Fresh air has to reach the suction side of an oven's fan, through the hot room behind the fan's shroud. This duct brings it in from the rear panel and houses a shut-off flap.

All distances run back from the shroud's rear face, along the duct's axis:
- 0: shroud, with a 66 mm opening; it is screwed to the oven liner, which carries it 1.2 mm back as it heats
- 47 to 48: oven liner, with a 79.2 mm hole; it moves as it heats
- 78.4 to 79.6: cold stainless mounting plate with a 76.4 mm hole, to which the duct is welded
- 117.2: axis of a vertical 10 mm shaft, which crosses the duct, needs bearings there and carries a 71 mm round flap
- 285.2: rear panel's inner face, with an 88.2 mm opening

The oven runs at up to 450 °C. The duct must not press on shroud or panel when hot. Quantity: 2,000 a year.

A round flap needs a round bore, and the mounting plate sets the outside, so stock tube does the job: stainless 304, 76.2 x 1.5 mm, sawn to 279 mm. It stands the 450 °C and welds to the stainless plate. Such tube has a welded seam too, so it is ordered with the inner bead rolled flat. Rolling and seam-welding sheet would leave a bead in the flap's way, to be dressed by hand.

The bore is 73.2 mm, which leaves 1.1 mm round the 71 mm flap.

The tube starts 3.2 mm behind the shroud and ends 3 mm short of the panel. It is fixed at the cold plate and grows both ways from there. Even if the whole tube got hot, the longer rear part would grow 203 x 17e-6 x 430 = 1.5 mm, half of its gap. The front part would grow 75 x 17e-6 x 430 = 0.55 mm, and the shroud comes 1.2 mm to meet it: about 1.8 mm of the 3.2 mm. So it touches neither.

Two 10.3 mm holes, drilled in line through both walls, are the shaft's bearings. The shaft turns only a quarter turn now and then, so 0.3 mm of play in bare steel is enough. A mandrel through the same holes sets the duct's angle for welding.

CAD program (CadQuery, mm):

```python
"""Intake duct. Its axis is the y axis, which runs to the rear; the shroud's rear face, the brief's 0, lies at y = 227.8. z points up."""

import cadquery as cq

FRAME_FRONT = 62
FRAME_BACK = 513
OVEN_D = 165
SHROUD_Y = FRAME_FRONT + OVEN_D
DUCT_D = 76.2
DUCT_T = 1.5
DUCT_END = FRAME_BACK - 3
FLAP_Y = 345
FLAP_SHAFT = 10

front = SHROUD_Y + 4

r = DUCT_D / 2
part = (
    cq.Workplane("XZ", origin=(0, front, 0))
    .circle(r)
    .circle(r - DUCT_T)
    .extrude(-(DUCT_END - front))
)
flap_shaft = (
    cq.Workplane("XY", origin=(0, FLAP_Y, 0))
    .circle((FLAP_SHAFT + 0.3) / 2)
    .extrude(DUCT_D, both=True)
)

result = part.cut(flap_shaft)
```
